In the manipulator's two larger joints, a titanium ear turns beside the titanium end cap of a hydraulic actuator, with a gap of 1 mm. Something must keep the two faces apart on both sides of each joint. The ears also hold the actuator's shaft endways, and its titanium vane has only 0.05 mm to spare at each end cap.

From the joint's axis outward: the shaft is 40 mm in diameter at the cap's face, and tapers to 39.3 mm at the ear; the cap's face is flat from 47 to 54 mm diameter; a ring-shaped angle sensor fills a recess from there to 80 mm; then the face is flat again until screw recesses begin at 114 mm. On one side of each joint a 3 mm pin runs from the sensor's turning ring into the ear, 30 mm from the axis.

The upright joint carries the arm's 100 kg and a 122 kg load, 2.2 kN along its axis. It turns slowly, in seawater, without grease. Sixteen a year.

Titanium galls on titanium, so the gap gets a plain plastic washer. Acetal slides well when wet and takes up little water. At sixteen a year I cut it from 1 mm sheet with a small milling cutter; a punch wouldn't pay.

The 40.2 mm bore locates it on the shaft. I make it 88 mm across, so that it covers the sensor's recess and rests on a 4 mm wide land beyond. It stays 13 mm clear of the screw recesses.

Two lands carry the load, 47 to 54 mm and 80 to 88 mm, together about 1,610 mm². 2,200 N on them is 1.4 MPa, which acetal bears easily.

A 3.4 mm hole at 30 mm radius lets the sensor's pin through, and makes the washer turn with the ear. The washers on the plain sides have the hole too, so there is only one kind to stock.

The washer is 0.98 mm thick, because at 1 mm it would fill the gap and leave the joint no play to turn in. Sheet sold as 1 mm can also be a tenth out: a thick washer jams the joint, and one more than 0.05 mm thin lets the vane rub on the cap. So each washer must be rubbed down on fine abrasive paper to 0.02 mm less than its own gap, measured with the vane midway between the caps: 0.98 mm for a true 1 mm gap. That leaves the vane 0.03 mm. The sheet must be at least as thick as the gap to start with.

That play is there only without oil pressure. At the full 207 bar each cap bulges by up to about 0.18 mm near the shaft, which takes up the 0.02 mm and presses the washer against the ear. How much this drags on the joint and wears the washers is still to be tested, on the first joint at full pressure. A washer that has worn by 0.03 mm lets the vane rub, and must be replaced before then.

The part in FreeCAD (millimetres):

```python
"""Large thrust washer."""

import FreeCAD as App
import Part
from FreeCAD import Vector

LARGE = dict(journal=40, resolver=(56, 80))
EAR_GAP = 1
WASHER_PLAY = 0.02  # each washer is rubbed down to this much less than its own gap
DRIVE_PIN = (3, 6)


def drive_pin_x(size):
    """Where the resolver's rotor is pinned to an ear, in the shaft's axes."""
    return -size["resolver"][0] / 2 - 2


def thrust_washer(size):
    """It covers the resolver, whose pin passes through it."""
    piece = ring(size["journal"] + 0.2, size["resolver"][1] + 8, EAR_GAP - WASHER_PLAY)
    pin_hole = Part.makeCylinder((DRIVE_PIN[0] + 0.4) / 2, EAR_GAP, Vector(drive_pin_x(size), 0, 0))
    return piece.cut(pin_hole)


def ring(bore, d, wide):
    return Part.makeCylinder(d / 2, wide).cut(Part.makeCylinder(bore / 2, wide))


result = thrust_washer(LARGE)
Part.show(result)
```
